We need a hanger for a 0.55 kg screwdriver that hangs bit down from a balancer's snap hook. It must swing on the driver's head and go on without tools or loose parts.

The head has two holes of 2.5 mm on one cross axis. They enter through opposite faces 16.8 mm from the driver's axis, in a plastic wall 2.2 mm thick. Inside, keep at least 12 mm from the axis.

The cable leaves upward between the holes, 2.5 mm off the driver's axis and square to the line of the holes. Its plug is 14 mm across up to 39 mm above the holes. Above that follow a 10 mm boot, up to 55 mm, and the cable. The hook's wire is 3 mm thick and needs a place above the plug, beside the boot.

Operators tug the driver down with up to 50 N. The yearly number is 4,000.

A single bent wire can be hanger, hinge and fastening at once. Its ends turn inward and stop 13 mm from the axis, so they reach through the wall. To fit it, each leg is sprung out by about 4 mm and let go.

That asks for spring-hard wire, and 2 mm stainless 301 turns freely in the 2.5 mm holes. A 50 N tug puts 25 N on each end and bends the crown with 25 × 15.7/0.785 = 500 MPa. The same pull draws the legs together, so the ends go deeper instead of slipping out.

The legs start 38 mm apart and lean in by 14 degrees to a crown of 7.8 mm radius, 55 mm up. At the plug's upper end they still clear it by at least 2 mm on each side. The narrow crown keeps the hook in the middle, and the bail leans a little to pass the boot.

All bends lie in one plane, and the ends are tumbled smooth.

The part in CadQuery (millimetres):

```python
"""Bail."""

import math
import cadquery as cq

BAIL_WIRE = 2
BAIL_H = 55
BAIL_END_Y = 13
BAIL_END_L = 3
BAIL_BEND_R = 3
BAIL_TAPER = 14

sin, cos = math.sin(math.radians(BAIL_TAPER)), math.cos(math.radians(BAIL_TAPER))
y, z = BAIL_END_Y + BAIL_END_L + BAIL_BEND_R * cos, BAIL_BEND_R * (1 + sin)


def bail_sizes():
    """The radius of the bail's crown and the length of each leg."""
    crown = (y * cos - (BAIL_H - z) * sin) / (1 - sin)
    return crown, (y - crown * cos) / sin


crown, leg = bail_sizes()
top_y, top_z = crown * cos, z + leg * cos
bend_y = BAIL_END_Y + BAIL_END_L

path = (
    cq.Workplane("YZ")
    .moveTo(BAIL_END_Y, 0)
    .lineTo(bend_y, 0)
    .threePointArc((bend_y + BAIL_BEND_R, BAIL_BEND_R), (y, z))
    .lineTo(top_y, top_z)
    .threePointArc((0, BAIL_H), (-top_y, top_z))
    .lineTo(-y, z)
    .threePointArc((-bend_y - BAIL_BEND_R, BAIL_BEND_R), (-bend_y, 0))
    .lineTo(-BAIL_END_Y, 0)
)

result = (
    cq.Workplane("XZ")
    .workplane(offset=-BAIL_END_Y)
    .circle(BAIL_WIRE / 2)
    .sweep(path)
)
```
